A spray drone's nozzles must hang below the rotor pods. This piece carries one nozzle and brings it the liquid. Measure down from the pod's underside.
- Above: a fitting with a 5/8-24 UNEF internal thread, 14.7 mm long. The piece must end at 36 mm, where it squeezes a rubber washer of 14.5 x 11.5 mm.
- Below: a nozzle body with the same thread, 15 mm deep. The piece bottoms in it at 173 mm and seals on its end face.
- Liquid: pesticide or fertiliser at 3 bar, less than 1.5 L/min.
- The nozzle weighs up to 55 g.
- It gets knocked by crops and by people folding the arms.
- 6,000 a year.

The two seats are 173 - 36 = 137 mm apart, and that is the length. Both neighbours have a 5/8 inch thread, so standard 5/8 inch tube, 15.875 mm outside, needs no turning down before the threads are cut.

Aluminium 6061-T6 is chosen over plastic because the piece gets knocked; it is anodised against the chemicals. The wall is 1.5 mm. The thread takes about 0.65 mm of it and leaves 0.85 mm, where 3 bar causes a hoop stress of only 0.3 x 6.4 / 0.85 = 2.3 MPa. The bore of 12.9 mm offers next to no resistance to the flow.

The end face runs from 12.9 mm to the thread's root and bears on the rubber washer. Both ends carry 18 mm of thread, more than either socket is deep, so the rod always reaches its seal before the thread runs out. Both ends are alike, so it can't be fitted upside down.

The part in CadQuery (millimetres):

```python
"""Nozzle rod.

It stands on its lower end: z = 0 lies 173 mm below the pod's underside, and z points up.
ROD_TOP and ROD_END are heights from the pod's upper rim, 34 mm above its underside.
"""

import cadquery as cq

ROD_D, ROD_WALL, ROD_TOP, ROD_END = 15.875, 1.5, -70, -207

d = ROD_D
bore = ROD_D - 2 * ROD_WALL
length = ROD_TOP - ROD_END

result = cq.Workplane("XY").circle(d / 2).circle(bore / 2).extrude(length)
```
